Inside a robot's forearm, this part carries torque from a gear at the elbow to a bevel gear at the wrist. Another shaft runs through its middle.

Positions from the elbow gear's rear face, in mm:
- Elbow gear: bore 24, from 0 to 16, with a key 6 wide.
- Ball bearing 25 × 37 × 7, from 17 to 24.
- Lip seal for a 28 mm shaft, from 116 to 123.
- Guide bore of 28.8, from 751 to 791.
- Bevel gear: plain mouth 25.6 across from 816 to 827, then an internal spline of module 1 with 23 teeth to 848. The wrist slides on endways.
- Inner shaft: 14 mm, with a 15.9 mm bush running at 405 to 425. A 14 × 20 × 3 seal for it is needed between −4 and −1.
- The next gear's face is at −6.

Peak torque 23 N m at 1500 rpm. 300 a year.

The guide bore limits the outside to 28 and the bush sets the bore at 16. That leaves a 6 mm wall and makes a honed precision tube of 42CrMo4 the natural start. Turning and then grinding give the seats, and the spline is hobbed on the end.

The gear seat is 0.03 oversize for a press fit, with a keyway as well. The tail's bore opens to 20 for the inner seal and stops 1.5 mm short of the next gear. Under the outer seal, a track of 27.9 is hardened and ground, because a lip would wear a groove in soft steel.

Before the spline the tube necks to 20.2 over 12 mm. This lets the hob run out and clears the bevel gear's mouth. Apart from the keyway, the neck is the weakest place, yet 23 N m gives only about 23 MPa. Stiffness against whirling matters more: with the inner shaft's weight, the critical speed is near 5000 rpm, over three times the running speed.

The model, in CadQuery:

```python
"""J5 drive tube, along X. The brief's zero, the elbow gear's rear face, lies at X = 125."""

import math

import cadquery as cq

LEAD_IN = 0.6
TIGHT = 0.03  # press fits, on the shaft
BEARING_TIGHT = 0.01  # ground k5 journals and M6 seats in steel; twice that in the N7 seats in aluminium


def polar(radius, angle):
    return (radius * math.cos(math.radians(angle)), radius * math.sin(math.radians(angle)))


class Key:
    """DIN 6885 A. sunk: its depth in the shaft."""

    def __init__(self, shaft, width, height, sunk, length):
        self.shaft = shaft
        self.width = width
        self.height = height
        self.sunk = sunk
        self.length = length

    @property
    def floor(self):
        return self.shaft / 2 - self.sunk


class Gear:
    """A spur gear: teeth from z = 0 to face, then its hub."""

    def __init__(self, module, teeth, face, bore, hub, length):
        self.module = module
        self.teeth = teeth
        self.face = face
        self.bore = bore
        self.hub = hub
        self.length = length


FOREARM = 1016
BACKLASH = 0.04
TUBE_TAIL_KEY = Key(24, 6, 4, 2.2, 14)
J4_WHEEL = Gear(1.5, 77, 14, 50, 62, 16)
J5_WHEEL = Gear(1.5, 72, 14, 24, 36, 16)
LARGE_MITRE = Gear(2.5, 26, 11, 25, 35, 58)  # length: from the cone's apex
LARGE_MITRE_BACK = 38
SPLINE_SETBACK = 6
TUBE_SPLINE = (1, 23)
TUBE_NECK = (20.2, 12)
BEARINGS = {"6805": (25, 37, 7)}
J4_OUTPUT = 243
WHEEL_AT = {"J6": 119, "J5": 125, "J4": 158}
TUBE = 28
TUBE_BORE = 16
SHAFT = 14
TUBE_SEAL_AT = J4_OUTPUT + 5
SHAFT_SEAL, SHAFT_SEAL_AT, TUBE_TAIL = (SHAFT, 20, 3), WHEEL_AT["J5"] - 1, WHEEL_AT["J6"] + 1.5
TRACK_UNDER, TRACK_LEAD = 0.1, (0.6, 1)  # the outer seal's hardened track is plunge-ground into the bright stock, within h11; a cone leads the lip on from the tail
TUBE_TRACK = (TUBE - TRACK_UNDER, TUBE_SEAL_AT - 10, TUBE_SEAL_AT + 2)  # diameter, start, end


def key_slot(key, level):
    """A round-ended keyway in a shaft along X, with its middle at level."""
    return (
        cq.Workplane("XZ", origin=(level, key.floor, 0))
        .slot2D(key.length, key.width)
        .extrude(-key.height)
    )


TUBE_BEARING_AT = WHEEL_AT["J4"] - J4_WHEEL.length
TUBE_SPLINE_SPAN = [FOREARM - SPLINE_SETBACK - level for level in (LARGE_MITRE.length, LARGE_MITRE_BACK)]
TUBE_SHOULDER = TUBE_BEARING_AT + BEARINGS["6805"][2]


def tube_profile():
    """The (level, radius) corners of the tube's half section."""
    bore, seal = TUBE_BORE / 2, SHAFT_SEAL[1] / 2
    tail = (J5_WHEEL.bore + TIGHT) / 2
    journal = (25 + BEARING_TIGHT) / 2
    track, track_start, track_end = TUBE_TRACK[0] / 2, TUBE_TRACK[1], TUBE_TRACK[2]
    neck = TUBE_NECK[0] / 2
    spline_start, end = TUBE_SPLINE_SPAN
    neck_start = spline_start - TUBE_NECK[1]
    tip = TUBE_SPLINE[0] * (TUBE_SPLINE[1] + 2) / 2
    return [
        (SHAFT_SEAL_AT, bore),
        (SHAFT_SEAL_AT, seal),
        (TUBE_TAIL + 0.4, seal),
        (TUBE_TAIL, seal + 0.4),
        (TUBE_TAIL, tail - LEAD_IN),
        (TUBE_TAIL + LEAD_IN, tail),
        (TUBE_BEARING_AT - 1, tail),
        (TUBE_BEARING_AT - 1, journal),
        (TUBE_SHOULDER, journal),
        (TUBE_SHOULDER, (TUBE - TRACK_LEAD[0]) / 2),
        (TUBE_SHOULDER + TRACK_LEAD[1], TUBE / 2),
        (track_start, TUBE / 2),
        (track_start, track),
        (track_end, track),
        (track_end, TUBE / 2),
        (neck_start, TUBE / 2),
        (neck_start, neck),
        (spline_start, neck),
        (spline_start, tip),
        (end - LEAD_IN, tip),
        (end, tip - LEAD_IN),
        (end, bore + LEAD_IN),
        (end - LEAD_IN, bore),
    ]


def gap_flank(module, teeth, backlash, tip=1):
    """One side of a tooth gap as (radius, angle from the gap's middle): three points of the root fillet, then two more of the involute."""
    pitch, pressure = module * teeth / 2, math.radians(20)
    base, root = pitch * math.cos(pressure), pitch - 1.25 * module

    def on_flank(r):
        angle = math.acos(min(base / r, 1))
        return r, (math.pi / 2 + backlash) * module / 2 / pitch - (math.tan(pressure) - pressure) + math.tan(angle) - angle

    foot, floor = on_flank(root + 0.42 * module), 0.12 * module / pitch
    flank = [(root, floor), (root + 0.11 * module, 0.33 * floor + 0.67 * foot[1]), foot, on_flank(pitch), on_flank(pitch + tip * module)]
    return [(r, math.degrees(angle)) for r, angle in flank]


def toothed(plane, module, teeth, backlash=BACKLASH, tip=1):
    """Draws the outline of a gear or spline on a workplane, with a gap on its X axis."""
    flank, step = gap_flank(module, teeth, backlash, tip), 360 / teeth
    wheel = plane.moveTo(*polar(*flank[0]))
    for k in range(teeth):
        rising = [polar(r, k * step + angle) for r, angle in flank]
        falling = [polar(r, (k + 1) * step - angle) for r, angle in flank]
        wheel = (
            wheel.threePointArc(rising[1], rising[2])
            .threePointArc(rising[3], rising[4])
            .lineTo(*falling[4])
            .threePointArc(falling[3], falling[2])
            .threePointArc(falling[1], falling[0])
        )
        if k < teeth - 1:
            wheel = wheel.lineTo(*polar(flank[0][0], (k + 1) * step + flank[0][1]))
    return wheel.close()


def make_j5_drive_tube():
    start, end = TUBE_SPLINE_SPAN
    tube = cq.Workplane("XY").polyline(tube_profile()).close().revolve(360, (0, 0, 0), (1, 0, 0))
    gaps = toothed(cq.Workplane("YZ", origin=(start, 0, 0)).circle(TUBE), *TUBE_SPLINE).extrude(end - start)
    return tube.cut(key_slot(TUBE_TAIL_KEY, WHEEL_AT["J5"] + 8)).cut(gaps)


result = make_j5_drive_tube()
```
